A telescopic mast lifts 1,000 kg. Its moving stage has two upright rails, in which the fork carriage climbs on rollers while the rails themselves climb in a fixed outer mast. 120 rails a year.

Sideways from the mast's centreline:
- The carriage's side is at 153 mm. Its rollers, 89.4 mm in diameter, run between 159 and 181 mm and press fore and aft. Its bronze side pads reach 188.7 mm and need an unbroken track.
- The outer mast's flanges begin at 210 mm.

Upward from the rail's lower end:
- Two roller stubs are welded to the outer side at 61 and 761 mm. Each has a centring spigot, 13.9 mm in diameter and 6 mm long.
- A head plate rests on top at 2,701 mm.

Toward the nose, a fixed tie stands 84 mm from the rollers' centre line, and a 19 mm cross tie must pass between.

The pair carries a bending moment of 7.3 kN m. The carriage's rollers are 405 mm apart in height, which puts 9 kN on each. Dry halls.

The rollers need two parallel tracks and the pads a third at right angles. A channel gives all three, so I take S355 channel and saw it to 2,701 mm. The head plate and the cross tie are welded on.

The section is 120 x 45 mm with 15 mm walls. Between the flanges are 90 mm, 0.6 mm more than the roller. With its back at 204 mm, the web's inner face lies at 189 mm, 0.3 mm from the pads, and 6 mm remain to the outer mast.

Half the moment, 3.65 kN m, on a section modulus of 77,600 mm3 gives 47 MPa. A roller's 9 kN acts 19 mm from the web; spread over about 80 mm of flange, that bends it at 57 MPa.

The stubs' seats are 14 mm holes, 7 mm deep, drilled from the back. They end blind with 3.8 mm left under the drill's point, so the pads' track stays whole. They lie at the middle of the web, where bending stress is near zero.

CAD program (build123d, mm):

```python
"""Inner rail. z counts from the ground with the mast lowered, so the rail's lower end lies at z = 214.05; its back lies on y = 0, and +y points to the mast's centreline."""

from build123d import *

T19 = 19.05
UP = (0, 0, 1)
FORE = (1, 0, 0)
LEFT = (0, 1, 0)
RAIL_D = 120
RAIL_W = 45
RAIL_T = 15
ARM_TOP = 195
MAST_FOOT = ARM_TOP + T19
INNER_TOP = 2915
MAST_ROLLERS_Z = (275, 975)
STUB_SEAT = (14, 7)  # the hole that centres a stub for welding; in the inner rail it is blind, and the guide pads' track stays whole


def facing(at, way, across=None):
    """A place whose z axis points that way."""
    return Plane(at, x_dir=across or (LEFT if abs(way[0]) > 0.9 else FORE), z_dir=way).location


def block(x, y, z, mode=Mode.ADD, radius=0, along=Axis.Z):
    """Feature: a box between the limits x, y and z, its edges along one axis rounded."""
    box = Solid.make_box(x[1] - x[0], y[1] - y[0], z[1] - z[0], Plane((x[0], y[0], z[0])))
    add(box.fillet(radius, box.edges().filter_by(along)) if radius else box, mode=mode)


def bosses(points, d, length, way=UP, mode=Mode.ADD):
    """Feature: round bosses that start at the points."""
    with Locations(*[facing(p, way) for p in points]):
        Cylinder(d / 2, length, align=(Align.CENTER, Align.CENTER, Align.MIN), mode=mode)


def holes(points, d, depth, way=UP):
    """Feature: holes that start at the points and run that way."""
    bosses(points, d, depth, way, Mode.SUBTRACT)


def blind_holes(points, d, depth, way=UP):
    """Feature: holes that end in the drill's point."""
    holes(points, d, depth, way)
    with Locations(*[facing(p, way) * Pos(0, 0, depth) for p in points]):
        Cone(d / 2, 0, 0.3 * d, align=(Align.CENTER, Align.CENTER, Align.MIN), mode=Mode.SUBTRACT)


def about(middle, size):
    return middle - size / 2, middle + size / 2


def channel(width, height, wall, z0, z1):
    """Feature: an upright channel, its back on y = 0 and its flanges toward +y."""
    block(about(0, width), (0, height), (z0, z1))
    block(about(0, width - 2 * wall), (wall, height), (z0, z1), Mode.SUBTRACT)


with BuildPart() as rail:
    channel(RAIL_D, RAIL_W, RAIL_T, MAST_FOOT, INNER_TOP)
    blind_holes([(0, 0, z) for z in MAST_ROLLERS_Z], *STUB_SEAT, LEFT)

result = rail.part
```
